- The fixed axle on which the left pedal of a leg trainer turns.
- Datum: the outer face of the crank, which is 14 mm thick and tapped M20 x 1.5 left-hand.
- Two 6004 bearings (20 x 42 x 12 mm) sit on the pin. They start 11.5 and 31.5 mm out from the datum, with a loose spacer between their inner rings.
- The pedal's hub ends 47.5 mm out; the pin must stay inside it.
- Load: the foot presses with up to 400 N, 125 mm out, and the load direction turns with the crank, which runs both ways.
- The pin is moved between two crank holes with a spanner.
- Indoors. 200 a year.

A foot 125 mm out makes this a bending problem with a turning load, so the pin is turned from quenched and tempered 42CrMo4 and blackened.

The weakest section is the relief behind the thread, 17.5 mm across: 400 N × 126 mm gives 96 MPa. The relief is a full 1.25 mm radius, so no thread ends in a sharp notch there. At the 20 mm journal's root the stress is 58 MPa, with a 0.6 mm radius.

A 30 mm collar, 9 mm thick, seats on the crank and has 24 mm spanner flats. A 25 mm shoulder then stops the first bearing on its inner ring. A groove of 19 mm diameter near the end takes a circlip that holds both bearings. It leaves them 0.3 mm of room, and the load turns on their inner rings, so only a tight fit keeps these from creeping: the journal is finished to 20 mm +0.015/0, and both bearings are pressed on. The left-hand thread tightens in forward pedalling; backward, only the tightening torque on the collar holds it, which must be tested.

The part in CadQuery (millimetres):

```python
"""Left pedal pin. z runs outward from the machine's middle; the datum, the crank's outer face, lies at z = 63."""

import cadquery as cq
from math import sqrt

B6004 = (20, 42, 12)
CRANK_X = 49  # inner face of the leg crank, from the machine's middle
CRANK_T = 14
PEDAL_THREAD = (20, 1.5)  # M20 x 1.5
PEDAL_COLLAR = (30, 9, 24)  # diameter, length, across the spanner flats
PEDAL_RELIEF, PEDAL_ROOT = 1.25, 0.6  # radii of the thread's relief and of the journal's root
PEDAL_BEARINGS = (74.5, 94.5)
CLIP20, CLIP_ROOM = (19, 1.2), 0.3  # DIN 471: groove, thickness
PEDAL_NOSE = 110.5
ABUTMENT = 25
EDGE = 0.5  # chamfer of every outer corner

PEDAL_END = PEDAL_BEARINGS[1] + B6004[2]
PEDAL_CLIP_X = PEDAL_END + CLIP_ROOM
PEDAL_GROOVE = PEDAL_CLIP_X - 0.1, PEDAL_CLIP_X + CLIP20[1]

start, end = CRANK_X + 0.5, PEDAL_NOSE - 0.5
face = CRANK_X + CRANK_T
shoulder = face + PEDAL_COLLAR[1]
seat = PEDAL_BEARINGS[0]
r, collar_r, abutment_r, journal_r = PEDAL_THREAD[0] / 2, PEDAL_COLLAR[0] / 2, ABUTMENT / 2, B6004[0] / 2
root_mid = PEDAL_ROOT * (1 - 1 / sqrt(2))

pin = (
    cq.Workplane("XZ")
    .moveTo(0, start)
    .lineTo(r - EDGE, start)
    .lineTo(r, start + EDGE)
    .lineTo(r, face - 2 * PEDAL_RELIEF)
    .threePointArc((r - PEDAL_RELIEF, face - PEDAL_RELIEF), (r, face))
    .lineTo(collar_r - EDGE, face)
    .lineTo(collar_r, face + EDGE)
    .lineTo(collar_r, shoulder - EDGE)
    .lineTo(collar_r - EDGE, shoulder)
    .lineTo(abutment_r, shoulder)
    .lineTo(abutment_r, seat - EDGE)
    .lineTo(abutment_r - EDGE, seat)
    .lineTo(journal_r + PEDAL_ROOT, seat)
    .threePointArc((journal_r + root_mid, seat + root_mid), (journal_r, seat + PEDAL_ROOT))
    .lineTo(journal_r, end - EDGE)
    .lineTo(journal_r - EDGE, end)
    .lineTo(0, end)
    .close()
    .revolve(360, (0, 0, 0), (0, 1, 0))
)

# spanner flats
flats = (
    cq.Workplane("XY", origin=(0, 0, face))
    .rarray(PEDAL_COLLAR[2] + 6, 1, 2, 1)
    .rect(6, PEDAL_COLLAR[0])
    .extrude(PEDAL_COLLAR[1])
)

groove = (
    cq.Workplane("XY", origin=(0, 0, PEDAL_GROOVE[0]))
    .circle(B6004[0])
    .circle(CLIP20[0] / 2)
    .extrude(PEDAL_GROOVE[1] - PEDAL_GROOVE[0])
)

result = pin.cut(flats).cut(groove)
```
